A 10 kg flap on an air hood is held up by two telescopic stays. This bracket carries the foot of one stay and a magnetic catch, on the inside of the hood's thin side sheet. Sizes in mm from the stay's foot axis: y up, z away from the cabinet.

- Side sheet: 1.5 thick, with 5.5 holes at (y, z) = (-12, -36) and (-38, 29). M5 x 8 screws come in from outside.
- Stay: turns on a shoulder screw with 6 of M6 thread, and lies flat on the bracket.
- Catch: two M4 screws at (-22, 24) and (6, 24); it pulls with 30 N.
- Load: one stay alone may hold the level flap, 98 N x 436 / 263 = 162 N.
- Room: z from -64 to 47. The sill below runs from y = -30 at z = -46 to y = -52 at z = 38. A louvre blade begins at y = 28.
- Left and right sides are both fitted, 800 a year in all.
- Rain, and air up to 140 °C.

Five screws meet in this part and the sheet behind it is too thin to hold a thread, so the bracket is a plate thick enough to be tapped. At 8 mm it takes the shoulder screw's full 6 mm of thread. The M5 screws from outside enter 8 - 1.5 = 6.5 mm and stay below the face on which the stay turns.

It is laser cut from mild steel, drilled, tapped and zinc plated. The holes are drilled because the 3.3 mm core of an M4 thread is too small for a laser to cut cleanly through 8 mm. All five holes go right through and both faces are alike, so the same piece turned over serves the other side of the hood.

The outline is about 60 x 84 mm. Its lower edge slants roughly with the sill and stays at least 5 mm above it; the upper corner near the wall is cut away. The two M5 holes lie at opposite ends, 70 mm apart, with the stay's foot between them, so that the 162 N is shared and cannot swing the plate round one screw.

The model, in build123d:

```python
"""Stay bracket."""

from build123d import *

BRACKET_SCREWS = ((-412, 34), (-438, 99))  # y, z from the middle of the air opening, on the cabinet wall; so are STAY_FOOT, CATCH_V and CATCH_Z
BRACKET_T = 8
CATCH_V = -408
CATCH_Z = 94
CATCH_PITCH = 28
STAY_FOOT = (-400, 70)

with BuildPart() as piece:
    with BuildSketch(Plane.YZ) as outline:
        Polygon((-20, -46), (-2, -46), (14, 4), (14, 38), (-47, 38), align=None)
        fillet(outline.vertices(), 4)
        Circle(6 / 2, mode=Mode.SUBTRACT)
        with Locations(*[(v - STAY_FOOT[0], z - STAY_FOOT[1]) for v, z in BRACKET_SCREWS]):
            Circle(5 / 2, mode=Mode.SUBTRACT)
        with Locations((CATCH_V - STAY_FOOT[0], CATCH_Z - STAY_FOOT[1])), GridLocations(CATCH_PITCH, 0, 2, 1):
            Circle(4 / 2, mode=Mode.SUBTRACT)
    extrude(amount=BRACKET_T / 2, both=True)

result = piece.part
```
